Under each motor of a drone hangs a round pod, open below, with the motor's speed controller inside. This part closes the pod, carries the controller and cools it.

- Pod: 70 mm across, 1.5 mm wall. Four M3 threads face down on a 31 mm radius, at 45 degrees to the arm.
- Controller: 40 mm along the arm, 30 mm across, at the pod's centre on a 0.5 mm thermal pad. It has two M3 threads 6 mm deep, 28 mm apart along the arm.
- Heat: an estimated 8 W in hover, in the rotor's wash.
- Rain gets in through the open motor above and must run out. With the arm open, the pod tilts 5.5 degrees, low side toward the body.
- -20 to 40 °C. 160 a year.

Carrying and cooling the controller both ask for metal, and nothing here asks for depth, so the part is a flat disc. 5052 sheet conducts heat well, resists weather and is laser cut with all its holes in one go.

The disc is 70 mm across, flush with the pod. At 1.5 mm thick it spreads the heat from the 40 x 30 mm pad to its whole underside, which lies in the wash. How warm the controller gets in hover at 40 °C is still to be tested.

Four 3.4 mm holes on the 31 mm radius leave 2.3 mm to the edge. Two more take the controller's screws.

Three 3 mm drains lie clear of the controller. One sits 28 mm toward the body, near the low edge when the arm is open. The other two sit 27 mm out to the sides.

The model, in build123d:

```python
"""Pod lid. Also the speed controller's heat sink."""

import math
from build123d import *

CLEAR = {2: 2.4, 3: 3.4, 4: 4.5}


def both(x, y):
    """A place and its mirror image across the centre line."""
    return [(x, -y), (x, y)]


def polar(r, degrees):
    return r * math.cos(math.radians(degrees)), r * math.sin(math.radians(degrees))


ARM_ANGLES = (-45, -135, 135, 45)  # of the lid's screws, from x, which points outward along the arm
POD_D = 70
LID_T = 1.5
LID_SCREWS = [polar(31, a) for a in ARM_ANGLES]
LID_DRAINS, DRAIN_D = [(-28, 0), *both(0, 27)], 3
ESC_SCREWS = [(-14, 0), (14, 0)]
Z = Vector(0, 0, 1)
CUT = Mode.SUBTRACT


def boss(d, at, direction, length, mode=Mode.ADD):
    """A round boss from a place along a direction."""
    with BuildSketch(Plane(at, z_dir=direction)) as face:
        Circle(d / 2)
    extrude(face.sketch, length, mode=mode)


def bosses(d, places, z, height, mode=Mode.ADD):
    """Upright round bosses from the level z."""
    with BuildSketch(Plane.XY.offset(z)) as faces:
        with Locations(*places):
            Circle(d / 2)
    extrude(faces.sketch, height, mode=mode)


def holes(d, places, z, depth):
    bosses(d, places, z, depth, CUT)


with BuildPart() as lid:
    boss(POD_D, (0, 0, 0), Z, LID_T)
    holes(CLEAR[3], LID_SCREWS + ESC_SCREWS, 0, LID_T)
    holes(DRAIN_D, LID_DRAINS, 0, LID_T)

result = lid.part
```
